A pair of links ties the balance spring of a medical arm to an adjustable crosspiece near the arm's hub. Each link turns on two bronze journals of 7.95 mm, 72 mm apart. The geometry of the balance rests on that distance.

Sideways, the link lies between a shoulder 6.6 mm from the arm's mid-plane and a retaining clip whose groove starts at 9.9 mm.

The pair pulls with up to 860 N, always in tension, so 430 N each. They rock slowly through the arm's 70° of lift, greased, each time the surgeon moves the scope. Both links must be alike, or the spring's rod is pulled askew. Two per arm, 240 a year.

Always in tension, this link can't buckle, so a flat bar with two eyes is enough. I cut it from 3.04 mm stainless sheet, which fits between shoulder and clip with about 0.1 mm at each side.

The cut alone isn't good enough for the journals. Both eyes are cut undersize at 72 mm centres, then reamed to 8 mm. A reamer follows the hole it enters, so the cut fixes the balance geometry. To keep the pair alike, its two links are clamped together for reaming, with a pin through the first eye while the second is reamed, and they stay together as a pair.

The eyes are 16 mm across and the bar between them 10 mm, with 6 mm fillets where they meet. At an eye, 430 N pulls on (16 − 8) × 3.04 = 24 mm², or 18 MPa. The pressure on the journal is the same 18 MPa, low enough for slow greased rocking. Tumbling rounds the edges, and passivating cleans the cut stainless.

The model, in FreeCAD:

```python
"""Spring link. x = 0 is the crosspiece's eye; z = 0 is the inner face, 6.7 mm from the arm's mid-plane, and z points outward."""

import math
import FreeCAD as App
import Part
from FreeCAD import Vector

BAR_T = 3.04
LINK_L = 72
LINK_W = 10
LINK_EYE = 8
Z = Vector(0, 0, 1)


def reamed(at, along, d, depth, lead_in=0.3):
    """H7, with a lead-in; bored above 25."""
    bore = Part.makeCylinder(d / 2, depth + 0.5, at, along)
    sink = Part.makeCone(d / 2 + lead_in, d / 2 - 0.2, lead_in + 0.2, at, along)
    return bore.fuse(sink)


def drill(piece, holes):
    """Takes these holes out of the piece that is being built."""
    for h in holes:
        piece = piece.cut(h)
    return piece


LINK_EYES = [reamed(Vector(x, 0, BAR_T), -Z, 8, BAR_T) for x in (0, LINK_L)]


def bar_plan(length, wide, eye):
    r = 6  # fillet between eye and bar
    fy = wide / 2 + r
    fx = math.sqrt((eye + r) ** 2 - fy ** 2)
    tx, ty = fx * eye / (eye + r), fy * eye / (eye + r)

    def corner(x, s, side):
        centre = Vector(x + s * fx, side * fy, 0)
        on_eye = Vector(x + s * tx, side * ty, 0)
        on_bar = Vector(x + s * fx, side * wide / 2, 0)
        middle = centre + (on_eye + on_bar - centre * 2).normalize() * r
        return on_bar, middle, on_eye

    edges = []
    for x, s in ((0, 1), (length, -1)):  # s points from the eye into the bar
        bar_1, middle_1, eye_1 = corner(x, s, s)
        bar_2, middle_2, eye_2 = corner(x, s, -s)
        edges += [
            Part.Arc(bar_1, middle_1, eye_1).toShape(),
            Part.Arc(eye_1, Vector(x - s * eye, 0, 0), eye_2).toShape(),
            Part.Arc(eye_2, middle_2, bar_2).toShape(),
            Part.LineSegment(bar_2, Vector(length - x - s * fx, -s * wide / 2, 0)).toShape(),
        ]
    return Part.Face(Part.Wire(edges))


length = LINK_L
wide = LINK_W
eye = LINK_EYE
holes = LINK_EYES

bar = bar_plan(length, wide, eye).extrude(Z * BAR_T)
bar = drill(bar, holes)

result = bar
Part.show(result)
```
